A battery latch on a quadcopter uses a flat leaf spring clamped at its front end. This part fills the space under that end. Datum: frame centre, x forward, y left, mm.
- It lies between a lower plate and the 0.8 thick spring; a deck on top closes the stack. The plates are 8 apart.
- M3 screws pass through all of it at (-11, ±12.5). Two 3 mm pins stand 5.5 high on the lower plate at (-1, ±3.5).
- The arms' edges limit it on both sides, running from (6.7, 0) to (-62.6, ±84.4).
- Behind x = -4.5 the spring's tongue, within y = ±9, bends down by up to 10° and must stay free.
- Pressing the latch puts about 1.3 N m on the spring's root.
- The latch must stay in place during assembly before the deck is on.
- 300 needed a year.

Height is fixed by the stack: 8 mm less the 0.8 mm spring leaves 7.2 mm. The outline is free, and it uses the wedge between the arms. A nose reaches forward to x = 5.4, and two ears run back to x = -15 around the clamping screws, so the spring's root is backed on both sides.

Between the ears is a notch 18 mm wide that starts at x = -4.5. The tongue dips into it when the latch is pressed.

The screws clamp the part flat, so it works in compression over a broad face and PA12 is enough. It's printed from powder, as 300 a year wouldn't repay a mould.

Four 3.3 mm holes take the two screws and the two pins. The pins end 1.7 mm below the spring, so by themselves they hold only this part. It's therefore glued to the spring's underside, with the screw holes in line, before the latch is set on the pins. That holds the latch in place until the deck goes on.

The part in FreeCAD (millimetres):

```python
"""Spring spacer."""

import math

import FreeCAD as App
import Part
from FreeCAD import Vector

SIDES = (1, -1)  # left, right
SHEET_T = 2.5
ARM_T = 8
LEAF_T = 0.8
FOOT_H = 5.5
BAY_H = 20
BAY_Z = FOOT_H + SHEET_T
MID_Z = BAY_Z + BAY_H
ARM_Z = MID_Z + SHEET_T
DECK_Z = ARM_Z + ARM_T
M3_CLEAR = 3.2
LEAF_POST = (-11, 12.5)
SPACER_PIN = (-1, 3.5)
LEAF_ROOT = -4.5
LEAF_HALF = 7
LEAF_SLIT = 2
LEAF_Z = DECK_Z - LEAF_T
MID_BACK = -15


def both(*points):
    """Places on the left side, with their twins on the right."""
    return [(x, side * y) for x, y in points for side in SIDES]


def outline(corners):
    """A face through corners (x, y, radius)."""
    points = [Vector(x, y, 0) for x, y, _ in corners]
    arcs = []
    for i, (_, _, radius) in enumerate(corners):
        corner = points[i]
        back = (points[i - 1] - corner).normalize()
        ahead = (points[(i + 1) % len(points)] - corner).normalize()
        half_angle = back.getAngle(ahead) / 2
        reach = radius / math.tan(half_angle)
        inward = (back + ahead).normalize()
        middle = corner + inward * (radius / math.sin(half_angle) - radius)
        arcs.append((corner + back * reach, middle, corner + ahead * reach))

    edges = []
    for i, (start, middle, end) in enumerate(arcs):
        edges.append(Part.Arc(start, middle, end).toShape())
        edges.append(Part.LineSegment(end, arcs[(i + 1) % len(arcs)][0]).toShape())
    return Part.Face(Part.Wire(edges))


def mirrored(half):
    """The corners of a left half, followed by those of the right half."""
    return half + [(c[0], -c[1], *c[2:]) for c in reversed(half) if c[1]]


def leaf_root():
    """The left half of the leaf's clamped end: a nose between the rear arms, and an ear on each post."""
    ear = LEAF_POST[1] + 4
    return [(6, 0, 2), (-8.1, ear, 3), (MID_BACK, ear, 3.5), (MID_BACK, LEAF_HALF + LEAF_SLIT, 0.5)]


def make_spring_spacer():
    height = LEAF_Z - ARM_Z
    # the leaf's tongue dips into the notch
    face = outline(mirrored(leaf_root() + [(LEAF_ROOT, LEAF_HALF + LEAF_SLIT, 1.2)]))
    spacer = face.extrude(Vector(0, 0, height))
    holes = [
        Part.makeCylinder(M3_CLEAR / 2 + 0.05, height + 2, Vector(x, y, -1))
        for x, y in both(LEAF_POST, SPACER_PIN)
    ]
    return spacer.cut(holes)


result = make_spring_spacer()
Part.show(result)
```
